Steering arm of a high torque servo. Datum: the end face of the output shaft, z up.

- Shaft: spline of 23 teeth, 5.9 mm over the tips and 5.2 at the roots, down to z = -3.5. Below that it widens to 5.99 mm within 0.3. M3 thread in its end.
- Servo's top face: z = -4.1. The arm turns 90 degrees each way above it.
- Held by an M3 countersunk screw in a washer 7.2 mm across and 1.4 thick, which must lie flush.
- A metal collar, bore 9.2, 3 high, is pressed round the hub.
- Link: ball stud in a 1.5 mm pilot hole, 18.5 from the axis; also at 13 and 7.5, on either side.
- Load: 105 N across the arm at 18.5, or 1.94 N m.
- Top no higher than z = 4.
- 20,000 a year; grit, damp, knocks.

A moulding forms the 23-tooth socket on a core pin, which would be slow to cut. PA6-GF30 is stiff enough for the arm and lets the ball studs bite into plain holes.

Two equal arms, 43.5 mm overall, offer the three radii on either side. The arm is 12 wide and 2.5 thick. Its weakest section runs across the washer's pocket: 1,940 N mm / 51 mm³ = 38 MPa at most, which the glass-filled nylon bears.

The socket is 0.02 tight on the spline, to take out play, and seats on the shaft's end. The hub reaches 3.8 below that face, so it covers the whole spline and clears the servo by 0.3. A lead-in at its mouth passes the thicker shaft below the spline. Twenty-four small ribs stand to 9.29 mm and are crushed by the collar, which holds it without a close moulding tolerance and backs the thin hub wall. The pocket is 1.4 deep, so the washer ends flush.

CAD program (CadQuery, mm):

```python
"""Horn. Here z = 0 is the arm's underside, 0.3 below the end face of the output shaft."""

from math import cos, radians, sin
import cadquery as cq

PRESS = 0.02
SLIP, PLAY, MOULD_PLAY = 0.01, 0.05, 0.1
LEAD_IN = 0.3
COVER_H, MIDDLE_H = 3.5, 19.2
SEAM = COVER_H + MIDDLE_H
FACE_1 = 1
FACE_2 = 1.2
GEAR_GAP = 0.3
FLANGE_T = 0.4
UPPER_BEARING = (6, 13, 3.5)
JOURNAL_D = UPPER_BEARING[0] - SLIP
PINION_1_Z = FLANGE_T + PLAY
WHEEL_1_Z = PINION_1_Z + PLAY
WHEEL_2_Z = WHEEL_1_Z + FACE_1 + GEAR_GAP
OUTPUT_Z = WHEEL_2_Z + FACE_2 + GEAR_GAP
EDGE_R = 0.35
SPLINE_TEETH = 23
SPLINE_D = 5.9
SPLINE_ROOT_D = 5.2
SHAFT_L = 16.1
HORN_L = 43.5
HORN_W = 12
HORN_T = 2.5
HORN_Z = 41.8
LINK_RADII, LINK_D = (7.5, 13, 18.5), 1.5
HUB_D, HUB_L, HUB_RIBS, HUB_RIB_R, HUB_CRUSH = 9.2, 3.5, 24, 0.4, 0.09
COLLAR_H = 3
WASHER_D, WASHER_T, WASHER_BORE = 7.2, 1.4, 3.2


def polar(r, angle):
    return r * cos(radians(angle)), r * sin(radians(angle))


def spline_corners(more=0):
    tooth = [(SPLINE_D, -0.1), (SPLINE_D, 0.1), (SPLINE_ROOT_D, 0.42), (SPLINE_ROOT_D, 0.58)]
    return [polar((d + more) / 2, (k + share) * 360 / SPLINE_TEETH) for k in range(SPLINE_TEETH) for d, share in tooth]


def horn_skin():
    arm = (
        cq.Workplane("XY")
        .slot2D(HORN_L, HORN_W)
        .extrude(HORN_T, taper=1)
        .faces(">Z")
        .edges()
        .fillet(EDGE_R)
    )
    hub = (
        cq.Workplane("XY")
        .circle((HUB_D + PRESS) / 2)
        .extrude(-HUB_L)
        .faces("<Z")
        .edges()
        .chamfer(HUB_L - COLLAR_H - PLAY)
    )
    ribs = (  # crush ribs hold the collar
        cq.Workplane("XY")
        .polarArray((HUB_D + HUB_CRUSH) / 2 - HUB_RIB_R, 0, 360, HUB_RIBS)
        .circle(HUB_RIB_R)
        .extrude(-COLLAR_H)
    )
    return arm.union(hub).union(ribs)


socket_top = SEAM + OUTPUT_Z + SHAFT_L - HORN_Z
socket = (
    cq.Workplane("XY", origin=(0, 0, -HUB_L))
    .polyline(spline_corners(-PRESS))
    .close()
    .extrude(HUB_L + socket_top)
)
lead_in = cq.Workplane(
    obj=cq.Solid.makeCone(JOURNAL_D / 2 + LEAD_IN, JOURNAL_D / 2 + LEAD_IN - 1, 1, pnt=cq.Vector(0, 0, -HUB_L))
)

result = (
    horn_skin()
    .cut(socket)
    .cut(lead_in)
    .faces(">Z")
    .workplane(origin=(0, 0, HORN_T))
    .cboreHole(WASHER_BORE, WASHER_D + MOULD_PLAY, WASHER_T)
    .pushPoints([(side * r, 0) for r in LINK_RADII for side in (-1, 1)])
    .hole(LINK_D)
)
```
